- An upright pin on which a roller arm and a delimbing knife of a harvester head both swing.
- Datum: underside of the lowest supporting plate.
- Supports, all bored 50 mm: 0 to 37 mm, 335 to 355 mm and 765 to 785 mm.
- Knife hub between the lower two, arm tube between the upper two, both with greased bronze bushes.
- Worst load: 85 kN sideways at the top support, with the nearest bush centred 40 mm below the support's middle.
- An M12 set screw points at the pin 26 mm above datum.
- Caps with M20 × 40 bolts, 8 mm thick, close both ends.
- Must come out in the forest after years of rust.
- 600 a year.

Bending next to the top support sets the steel. 85 kN × 40 mm is 3.4 kNm, and a 50 mm section turns that into about 280 MPa, so I choose 42CrMo4, hardened for strength and for wear under the bushes.

The pin is turned, hardened and ground to 49.94 mm, which slides into the 50 mm bores. It is 784 mm long: half a millimetre short at each end, so the caps seat on the plates and not on the pin.

Each end has an M20 thread, 38 mm deep, for the cap's bolt. The same thread takes a puller, which answers the rust. A pocket 12.5 mm wide and 5 mm deep receives the set screw and stops rotation, so wear stays in the bushes. Grease comes through the hubs; the pin needs no drillings for it.

The model, in OpenSCAD:

```openscad
// Pivot pin, upright, from its lower end at z = 0, which stands 0.5 mm above the brief's datum.

$fn = 96;

DECK_Z = 200;
DECK_T = 15;
SHELF_T = 20;
HIGH_SHELF_Z = 950;
ARM_PIN = 50;
PLAY = 0.06;  // comes off a pin
END_PLAY = 0.5;
PITCH = 2.5;  // M20
eps = 0.01;

HIGH_SHELF_TOP = HIGH_SHELF_Z + SHELF_T;
DECK_BOSS_L = 22;
PIVOT_PIN_L = HIGH_SHELF_TOP - DECK_Z + DECK_T - 2 * END_PLAY;

// A drilled hole with its point, up from z = 0.
module drilled(d, depth) {
    r = d / 2;
    rotate_extrude()
        polygon([[0, -eps], [r, -eps], [r, depth], [0, depth + r / tan(59)]]);
}

// The first thread mm are tapped d and the rest is the core hole.
module tapped(d, thread) {
    drilled(d - PITCH, thread + 3 * PITCH);
    translate([0, 0, -eps])
        cylinder(d = d, h = thread + eps);
}

module shaft(d, length) {
    r = (d - PLAY) / 2;
    rotate_extrude()
        polygon([[0, 0], [r - 1, 0], [r, 2], [r, length - 2], [r - 1, length], [0, length]]);
}

difference() {
    shaft(ARM_PIN, PIVOT_PIN_L);

    tapped(20, 38);
    translate([0, 0, PIVOT_PIN_L])
        rotate([180, 0, 0])
            tapped(20, 38);

    // takes the set screw
    translate([0, ARM_PIN / 2, DECK_T - END_PLAY + DECK_BOSS_L / 2])
        rotate([90, 0, 0])
            drilled(12.5, 5);
}
```
